This housing holds the stator and fixed ring gear of a leg-joint actuator, indoors beside windings at 85 °C, and passes 5 N m to the base; ten a year. Measured from its lower face, the 60 mm stator (1.25 N m) stands from 3 to 16.8 mm, with coils that rise to 18.6 mm and eight grooves 2.5 mm wide and 0.8 mm deep; the steel ring gear brings 4 N m, a 34.6 mm pilot, a 35 mm flange seated at 19.8 mm, four 5.6 mm lugs from 0° to radius 23 with M2 screws on radius 20.2, four 3.2 mm dogs to radius 20 between them, and a 32 mm bearing ending at 22.8 mm. The base brings a spigot under the stator, 59.6 mm wide, 2.8 mm high and notched in line with the grooves, M2 screws at 0°, 90°, 180° and 270° and M2.5 screws midway in 3.5 mm spacers that reach up to 2 mm, all on radius 33.25, and 3 mm dowels that reach up to 6 mm, on radius 33 at 160° and 345°; three phase leads leave upward near 135°.

Ten a year don't pay for a mould, and ASA stands the heat better than PLA, so I print the housing on its end face. Prints aren't accurate enough for the stator, ring gear and dowels, so those faces are milled in one set-up.

Eight lands at 60.06 mm centre the stator. Between them, keys 2.1 mm wide stand 0.6 mm into its grooves; even one key alone would see 42 N on 7.8 mm², about 5 MPa. The ring gear's pocket has 0.02 mm of play a side, because play there becomes lost motion at the joint.

One dowel gets a round hole, the other a 3.04 × 3.24 mm slot that points at the first and takes up the error in their distance. The end plate is 5 mm thick, with windows over the coils for air. A bridge of 1.5 mm lets the leads pass under it. A 29.5 mm lip covers the bearing's outer ring. Flutes in the wall let the M2 screws in from the side.

The part in CadQuery (millimetres):

```python
"""Housing. End plate and wall in one print. Its origin is on the seam, which is its lower face; heights such as TOP_Z count from the actuator's floor, 10 mm below that. Stator lands, ring gear seat, dowel hole and dowel slot are cut in one set-up."""

from math import cos, hypot, radians, sin
import cadquery as cq

DOWEL_D = 3
SPACER_D, SPACER_L = 3.5, 6  # round the fixed link's screws
M2_CLEAR = 2.2
M25_CLEAR = 2.7
M25_NUT = (5, 2)
SHORT_INSERT = (3, 2.5)
LEAD_IN, PRINT_PLAY, CUT_PLAY = 0.3, 0.2, 0.02  # play a side, on faces as printed and on those that are cut afterwards
BODY_D, TOP_Z, PLATE_T, EDGE = 72, 34, 5, 0.5
BASE_Z = 6  # underside of the base
SEAM_Z = 10
LIP_D, LIP_T = 29.5, 1.2
WINDOWS, WINDOW_R0, WINDOW_R1, WINDOW_CORNER, SPOKE_W = 8, 20, 29.4, 2.5, 6
PITCH = 360 / WINDOWS
BRIDGE_AT, BRIDGE_T = 135, 1.5  # the phase leads pass under this spoke
RECESS_AT, RECESS_R, RECESS_W, RIB_W = 225, 19.3, 11, 3
RIM_R = 66.5 / 2
SPOKE_HOLE_D, SPOKE_HOLES = 2.1, [(26, 0), (26, 90), (26, 180), (26, 270), (25, 45), (25, 315)]  # radius, angle
TRAP_R, TRAP_L, TRAP_W, TRAPS_AT = 32, 4.5, 2.4, (34, 56, 124, 326)
VENT_W, VENT_Z, VENT_H = 8.5, 19, 8
FLUTE_W, FLUTE_R, FLUTE_Z = 6, 34.1, 12.7
FLUTE_HOLE_D = 2.4  # ISO 273 medium for the M2 housing screws, so that only the dowels locate the base
NUT_SLOT_Z, NUT_SLOT_H, NUT_SLOT_W = BASE_Z + SPACER_L, 2.1, M25_NUT[0] - 0.06  # tight on the nut's flats
KEY_W, KEY_H, KEY_TAPER, KEY_RELIEF_W = 2.1, 0.6, 1.5, 8
DOWEL_R = 33
DOWELS_AT = (160, 345)
DOWEL_HOLE = 7
DOWEL_SLOT_W, DOWEL_FLOAT = DOWEL_D + 2 * CUT_PLAY, 0.1  # the second dowel's slot: width, and half the length of its flanks
DOWEL_LINE = sum(DOWELS_AT) / 2 + 90  # heading from the first dowel to the second, which the slot follows
BOSS_Z = 27.4  # underside of the boss round the ring gear's flange
PLATE_Z = TOP_Z - PLATE_T
SEAT_D = 34.6  # the ring gear's pilot, round the 6705
CABLE_AT = 67.5  # the sensors' wires leave on this side
STATOR_D = 60
YOKE_R = 27.7
STACK = 13
STATOR_Z = 13.4
INSULATOR_T = 0.4
STATOR_SEAT_D, STATOR_ROOM_D = STATOR_D + 0.06, STATOR_D + 2 * PRINT_PLAY  # over the milled lands; beside the keys
STATOR_TOP = STATOR_Z + STACK + INSULATOR_T
NTC_NOTCH = (2, 0.9)  # for the thermistor's wires: width, height
RING_FLANGE_D = 35
RING_FLANGE_T = 1.6
LUG_R, LUG_W, LUG_CORNER, LUG_FILLET, LUG_Z = 20.2, 5.6, 1.5, 1.3, 28.2
DOG_W = 3.2  # four dogs between the lugs
DOG_SLOT_R, DOG_SLOT_CORNER = 21.4, 1.3  # their slots in the housing
LUG_TOP, INSERT_HOLE = LUG_Z + RING_FLANGE_T, SHORT_INSERT[1] + 0.8


def polar(r, angle, z=0):
    return cq.Vector(r * cos(radians(angle)), r * sin(radians(angle)), z)


def level(z, angle=0):
    """A horizontal workplane at a height, turned about the piece's axis."""
    return cq.Workplane("XY", origin=(0, 0, z)).transformed(rotate=(0, 0, angle))


def half_section(*points):
    """A turned piece's half section, from (diameter, height) corners."""
    return cq.Workplane("XZ").polyline([(d / 2, z) for d, z in points]).close()


def lugged_pocket(z, depth, play):
    """The ring gear's flange with its four lugs and four dogs, as its pocket in the housing."""
    flange_r = RING_FLANGE_D / 2 + play
    body = level(z).circle(flange_r).extrude(depth)
    for angle in (0, 90):
        lugs = (level(z, angle).rect(2 * LUG_R + LUG_W + 2 * play, LUG_W + 2 * play).extrude(depth)
                .edges("|Z").fillet(LUG_CORNER + play))
        dogs = (level(z, angle + 45).rect(2 * DOG_SLOT_R, DOG_W + 2 * play).extrude(depth)
                .edges("|Z").fillet(DOG_SLOT_CORNER))
        body = body.union(lugs).union(dogs)
    roots = body.edges("|Z").filter(lambda e: abs(hypot(e.Center().x, e.Center().y) - flange_r) < 1e-3)
    return roots.fillet(LUG_FILLET - play)


def windows(z, depth):
    """Rounded windows; the two beside the bridge are one long opening under it."""
    ring = level(z).circle(WINDOW_R1).circle(WINDOW_R0).extrude(depth)
    for k in range(WINDOWS):
        if k * PITCH != BRIDGE_AT:
            ring = ring.cut(level(z, k * PITCH).box(BODY_D, SPOKE_W, depth, centered=(False, True, False)))
    ring = ring.edges("|Z").fillet(WINDOW_CORNER)
    return ring.cut(level(z, RECESS_AT - PITCH).box(BODY_D, BODY_D, depth, centered=False))


top, plate, seat = TOP_Z - SEAM_Z, PLATE_Z - SEAM_Z, LUG_TOP - SEAM_Z
boss, ledge, bore, pocket = BOSS_Z - SEAM_Z, STATOR_TOP - SEAM_Z, SEAT_D + 2 * CUT_PLAY, RING_FLANGE_D + 2 * CUT_PLAY
housing = half_section(
    (STATOR_SEAT_D + 2 * EDGE, 0), (BODY_D, 0), (BODY_D, top - EDGE), (BODY_D - 2 * EDGE, top),
    (LIP_D, top), (LIP_D, top - LIP_T), (bore, top - LIP_T), (bore, seat),
    (pocket, seat), (pocket, boss + LEAD_IN), (pocket + 2 * LEAD_IN, boss),
    (2 * WINDOW_R0, boss), (2 * WINDOW_R0, plate), (2 * WINDOW_R1, plate),
    (2 * WINDOW_R1, ledge), (STATOR_SEAT_D, ledge), (STATOR_SEAT_D, EDGE)).revolve(360, (0, 0, 0), (0, 1, 0))

# Reliefs between the stator's lands, and in them the tapered keys that take its torque
reliefs = level(0).polarArray(STATOR_D / 2, 0, 360, WINDOWS).rect(KEY_RELIEF_W, KEY_RELIEF_W).extrude(ledge)
housing = housing.cut(reliefs.intersect(level(0).circle(STATOR_ROOM_D / 2).extrude(ledge)))
key = (cq.Workplane("YZ", origin=(STATOR_D / 2 - KEY_H, 0, 0))
       .polyline([(-KEY_W / 4, EDGE), (KEY_W / 4, EDGE), (KEY_W / 2, EDGE + KEY_TAPER), (KEY_W / 2, ledge),
                  (-KEY_W / 2, ledge), (-KEY_W / 2, EDGE + KEY_TAPER)])
       .close().extrude(2 * KEY_H))
for k in range(WINDOWS):
    housing = housing.union(key.rotate((0, 0, 0), (0, 0, 1), k * PITCH))

# Windows, and the bridge over the leads
housing = housing.cut(windows(plate, PLATE_T))
housing = housing.union(
    level(top - BRIDGE_T, BRIDGE_AT).center((WINDOW_R0 + WINDOW_R1) / 2, 0)
    .rect(WINDOW_R1 - WINDOW_R0 + 2, SPOKE_W).extrude(BRIDGE_T))

# Two openings out through the rim, with a rib between them
housing = housing.cut(
    level(plate, RECESS_AT)
    .pushPoints([(RECESS_R + BODY_D / 4, side * (RIB_W + RECESS_W) / 2) for side in (-1, 1)])
    .rect(BODY_D / 2, RECESS_W).extrude(PLATE_T))

# Pocket that centres and keys the ring gear, and holes for its inserts
lug_room = LUG_R + LUG_W / 2 + LEAD_IN - WINDOW_R0
housing = housing.cut(
    lugged_pocket(boss, seat - boss, CUT_PLAY).union(
        level(boss).polarArray(WINDOW_R0 + lug_room / 2, 0, 360, 4)
        .rect(lug_room, 2 * SPOKE_W).extrude(seat - boss)))
housing = housing.cut(level(seat).polarArray(LUG_R, 0, 360, 4).circle(SHORT_INSERT[0] / 2).extrude(INSERT_HOLE))

# Holes in the spokes and the rim; the one under the rib is blind
housing = housing.cut(
    level(plate).pushPoints([polar(r, angle) for r, angle in SPOKE_HOLES])
    .circle(SPOKE_HOLE_D / 2).extrude(PLATE_T))
housing = housing.cut(
    level(0).polarArray(RIM_R, 0, 360, 4).circle(FLUTE_HOLE_D / 2).extrude(VENT_Z - SEAM_Z))
housing = housing.cut(
    level(0).polarArray(RIM_R, PITCH, 360, 4).circle(M25_CLEAR / 2).extrude(VENT_Z - SEAM_Z))
housing = housing.cut(
    level(VENT_Z - SEAM_Z)
    .pushPoints([polar(RIM_R, k * PITCH) for k in range(WINDOWS) if k * PITCH != RECESS_AT])
    .circle(M25_CLEAR / 2).extrude(TOP_Z - VENT_Z))

# Nut traps for radial M2 screws
trap = level(plate).center(TRAP_R, 0).rect(TRAP_W, TRAP_L).extrude(PLATE_T)
trap_screw = cq.Workplane("YZ", origin=(TRAP_R, 0, top - PLATE_T / 2)).circle(M2_CLEAR / 2).extrude(BODY_D / 2)
for angle in TRAPS_AT:
    housing = housing.cut(trap.rotate((0, 0, 0), (0, 0, 1), angle))
    housing = housing.cut(trap_screw.rotate((0, 0, 0), (0, 0, 1), angle))

# Vents onto the stator's back
housing = housing.cut(
    level(VENT_Z - SEAM_Z).polarArray(YOKE_R + BODY_D / 4, PITCH / 2, 360, WINDOWS)
    .rect(BODY_D / 2, VENT_W).extrude(VENT_H))

# Flutes for the housing screws, which a key reaches through the rim holes
housing = housing.cut(
    level(FLUTE_Z - SEAM_Z).polarArray(FLUTE_R + FLUTE_W / 2, 0, 360, 4)
    .slot2D(2 * FLUTE_W, FLUTE_W).extrude(PLATE_Z - FLUTE_Z))

# Slots for the ISO 4032 M2.5 nuts that take the fixed link's screws from below
nuts = (level(NUT_SLOT_Z - SEAM_Z).polarArray(RIM_R, PITCH, 360, 4)
        .polygon(6, NUT_SLOT_W / cos(radians(30))).extrude(NUT_SLOT_H))
nut_entries = (level(NUT_SLOT_Z - SEAM_Z).polarArray(RIM_R + NUT_SLOT_W / 2, PITCH, 360, 4)
               .rect(NUT_SLOT_W, NUT_SLOT_W).extrude(NUT_SLOT_H))
housing = housing.cut(nuts.union(nut_entries))

# Room for the spacers under those nuts
housing = housing.cut(
    level(0).polarArray(RIM_R, PITCH, 360, 4).circle(SPACER_D / 2 + PRINT_PLAY).extrude(NUT_SLOT_Z - SEAM_Z))

# A round hole on the first dowel locates the base; a slot on the second clocks it and takes up the error in their distance
hole_at, slot_at = [polar(DOWEL_R, angle) for angle in DOWELS_AT]
housing = housing.cut(level(0).pushPoints([hole_at]).circle(DOWEL_D / 2).extrude(DOWEL_HOLE))
housing = housing.cut(
    level(0).pushPoints([slot_at])
    .slot2D(2 * DOWEL_FLOAT + DOWEL_SLOT_W, DOWEL_SLOT_W, DOWEL_LINE).extrude(DOWEL_HOLE))
housing = (housing.faces("<Z").edges()
           .filter(lambda e: any((e.Center() - at).Length < 0.6 * DOWEL_D for at in (hole_at, slot_at)))
           .chamfer(LEAD_IN))

# Notch for the thermistor's wires
housing = housing.cut(level(0, CABLE_AT).box(BODY_D, *NTC_NOTCH, centered=(False, True, False)))

result = housing
```
